Opposite its driven output, each servo of a walking robot has a plain plastic stub, and this part lets the limb's second cheek turn on it, dry and indoors, with up to 12 N across the axis when the robot stands on one foot. From the face that carries the cheek, the 5.85 mm stub ends 0.9 mm back and the servo's boss begins 3.5 mm back; an M3 screw in the stub's end, with a head 7 mm across and 0.8 mm thick, must keep the part on before the limb is fitted. The cheek, one side of a folded 5052-H32 fork that reaches 27 mm from its web to the axis, is 2 mm thick, has an 8 mm hole on the axis and four M3 clearance holes on a 14 mm circle and slides on sideways, and as its distance from the servo varies by 0.3 mm either way, the part has to follow it. At the ankles, the side bracket that holds the servo begins 3.45 mm back and is cut away to a radius of 9.5 mm round the axis. Yearly need: 3,000, at six to a robot.

What this joint needs is a free-running disc with some end float. It is turned from 6061-T6, with a reamed 6 mm bore that gives 0.15 mm of play on the stub.

Overall length is 3.2 mm, so the inner end stays 0.3 mm off the boss. A recess 7.6 mm wide and 1.2 mm deep puts its floor 0.3 mm below the stub's end, where the screw head sits. The disc can therefore move 0.3 mm each way and follow the cheek, while the screw stays tight on the stub. At mid-float the head lies 0.1 mm below the face, so the cheek slides over it. With the cheek 0.3 mm nearer the servo, the head stands 0.2 mm proud: the cheek is sprung out by that much as it slides on, at 3 x 70,000 x 2 x 0.2 / (2 x 27²) = 58 MPa against a yield of about 190 MPa, and its 8 mm hole then takes in the head.

About 1.7 mm of bore is left to bear on the stub: 12 / (5.85 x 1.7) = 1.2 MPa, light enough to run without a bearing.

The plate is 20 mm across and 3 mm thick, one diameter of thread for the four M3 screws. A 0.5 mm chamfer leads the cheek on.

CAD program (build123d, mm):

```python
"""Idler disc."""

from build123d import *

SHEET = 2
SCREW_CIRCLE = 14
M3 = 3
CASE_H = 39
REAR_BOSS = 2
STUB_D = 6
FORK_SPAN = 54
DISC_D, HUB_D = 20, 9
DISC_T = 3
DISC_FACE = FORK_SPAN / 2 - SHEET
RECESS_D = 7.6
DISC_EDGE, DISC_LEAD_IN = 0.3, 0.5  # at the bore, and where the fork slides on
DISC_BEVEL = 1  # the back of the rim stays 0.5 clear of the side bracket
IDLER_RECESS = 1.2  # sinks the idler's screw, which goes in before the fork
END_PLAY = 0.3  # the idler floats this far each way on its stub, and so takes up the fork's folded span
IDLER_L = DISC_FACE - CASE_H / 2 - REAR_BOSS - END_PLAY
DOWN = (Align.CENTER, Align.CENTER, Align.MAX)
CROSS = [(SCREW_CIRCLE / 2, 0), (0, SCREW_CIRCLE / 2), (-SCREW_CIRCLE / 2, 0), (0, -SCREW_CIRCLE / 2)]


def disc_blank(length, recess):
    """Plate, hub, recess for the centre screw and four M3 threads."""
    with BuildPart() as disc:
        Cylinder(DISC_D / 2, DISC_T, align=DOWN)
        chamfer(disc.edges().group_by(Axis.Z)[-1], DISC_LEAD_IN)
        chamfer(disc.edges().group_by(Axis.Z)[0], DISC_BEVEL)
        Cylinder(HUB_D / 2, length, align=DOWN)
        Hole(RECESS_D / 2, recess)
        with Locations(*CROSS):
            Hole(M3 / 2)
    return disc.part


with BuildPart() as disc:
    add(disc_blank(IDLER_L, IDLER_RECESS))
    Hole(STUB_D / 2)
    chamfer(disc.edges().group_by(Axis.Z)[0].sort_by(SortBy.RADIUS)[0], DISC_EDGE)

result = disc.part
```
